A wafer robot's torso turns on two matched angular-contact bearings, 80 x 100 x 10 mm, in an aluminium housing bored to 100 mm, and this part holds their outer rings apart: the facing sides of the rings are 79 mm from each other, and each offers a flat from 93.6 to 100 mm diameter. A cap squeezes rings and part together with 7.5 kN, while a companion sleeve of up to 86 mm diameter, between the inner rings, shortens by 0.004 mm under its own clamp and grows by 17 µm per metre and kelvin as the motor warms everything by some 30 K. The preload is only 0.005 to 0.01 mm, so under load the two lengths must agree within 0.002 mm; we need 100 a year.

What counts is equal length under load, warm or cold. 303 stainless grows at the companion's rate and is stiff enough. The sleeve is 99.9 mm outside and 94 mm inside, which gives 899 mm² of section. Under 7.5 kN that is 8.3 MPa, and over 79 mm it shortens by 0.0034 mm, within 0.001 mm of its companion. The same sleeve in aluminium would shorten by nearly 0.01 mm and upset the preload.

The outside has 0.05 mm of play all round, so it slides into the housing without taking the bearings' place as the locating fit. The 94 mm bore keeps the end faces on the outer rings' flats, and 4 mm clear of the turning companion. All edges are broken by 0.3 mm.

It is turned from thick tube with 0.1 mm left on each end. Both ends are then ground together with the companion, so that the match doesn't depend on two separate measurements.

The part in FreeCAD (millimetres):

```python
"""Torso bearing spacer."""

import FreeCAD as App
import Part
from FreeCAD import Vector

EDGE = 0.3                            # broken edges
TORSO_BEARING, TORSO_BEARING_Z = (80, 100, 10), (252, 341)


def rims(shape, radius):
    """The circular edges of this radius."""
    return [e for e in shape.Edges if isinstance(e.Curve, Part.Circle) and abs(e.Curve.Radius - radius) < 1e-6]


def spacer(r_in, r_out, inner_edge, outer_edge, bearing, heights, stock):
    """The two steel spacers of a pair are ground together to one length. Clamped with the set torques, they shorten alike within 0.002,
    so that the matched bearings keep the preload that is ground into them."""
    top = heights[1] - heights[0] - bearing[2]
    base = Vector(0, 0, -stock)
    length = top + 2 * stock
    part = Part.makeCylinder(r_out, length, base).cut(Part.makeCylinder(r_in, length, base))
    part = part.makeChamfer(inner_edge + stock, rims(part, r_in))
    return part.makeChamfer(outer_edge + stock, rims(part, r_out))


bearing = TORSO_BEARING
heights = TORSO_BEARING_Z
stock = 0

result = spacer(bearing[1] / 2 - max((bearing[1] - bearing[0]) * 0.15, 1.6), bearing[1] / 2 - 0.05, EDGE, EDGE, bearing, heights, stock)
Part.show(result)
```
